Rolled tube legs on a drone need a true, hard-wearing root, so that they slide in and out of their holders many times. Please design that root as a separate piece.

z = 0 is the holder's mouth, with z pointing out along the leg.
- Leg: tube of 20 mm outside, as drawn, and bonded into this piece. It ends at z = −60.
- Holder: bore 22 H7, 62 deep, outside 24.
- A 5 mm shoulder screw crosses holder, piece and leg at z = −6.

A hard landing bends the joint with 152 N m. Grit and water get at it. The piece has to set how far the leg goes in. We make 320 a year.

The holder and the leg leave a ring about 1 mm thick, which has to be accurate outside and kind to glue inside. I turn and bore it from 7075-T6 in one grip, so that both diameters share an axis.

Outside it is 21.92, which gives 0.08 of play in the 22 mm bore: enough to slide by hand, with little rattle. Inside it is 20.3, for 0.15 of glue round the raw tube. That leaves a wall of 0.8 mm, backed by the leg along its whole length.

The first 4 mm taper by 0.4 on the radius, so the leg finds its holder without scraping. A flange, 24 across and 2 thick, stops on the holder's mouth and sets the depth.

The 5 mm cross hole is reamed in a jig. A pin through it also holds ferrule and leg in line while the glue sets.

Bare 7075-T6 would score and pit in grit and water, so the ferrule is hard anodised, 0.025 thick, before it is glued, with the bore and the cross hole plugged, so that both keep their size and the glue lies on bare metal. Half of that layer grows outward, so I turn the outside to 21.895 and it finishes at 21.92.

The model, in CadQuery:

```python
"""Leg ferrule. Its flange stops on the sleeve's mouth, at z = 0."""

import cadquery as cq

GLUE = 0.15  # bond line
LEG_D = 20
SLEEVE_L = 202
SLEEVE_D = 24
SLEEVE_BORE = 22
LEG_GRIP = 60
FERRULE_D, FERRULE_BORE, FERRULE_FLANGE, FERRULE_NOSE = SLEEVE_BORE - 0.08, LEG_D + 2 * GLUE, 2, (0.4, 4)  # bonded on the raw tube, it gives each leg a turned root
FERRULE_OUTSIDE = [(FERRULE_D / 2 - FERRULE_NOSE[0], -LEG_GRIP), (FERRULE_D / 2, FERRULE_NOSE[1] - LEG_GRIP), (FERRULE_D / 2, 0), (SLEEVE_D / 2, 0), (SLEEVE_D / 2, FERRULE_FLANGE)]
RAIL_X = 95
LOCK_D = 5

LOCK_X = RAIL_X - SLEEVE_L / 2

ferrule = (
    cq.Workplane("XZ")
    .polyline([
        *FERRULE_OUTSIDE,
        (FERRULE_BORE / 2 + 0.3, FERRULE_FLANGE),
        (FERRULE_BORE / 2, FERRULE_FLANGE - 0.3),
        (FERRULE_BORE / 2, -LEG_GRIP),
    ])
    .close()
    .revolve(360, (0, 0, 0), (0, 1, 0))
    .cut(cq.Workplane("YZ", origin=(0, 0, LOCK_X)).circle(LOCK_D / 2).extrude(LEG_D, both=True))
)

result = ferrule
```
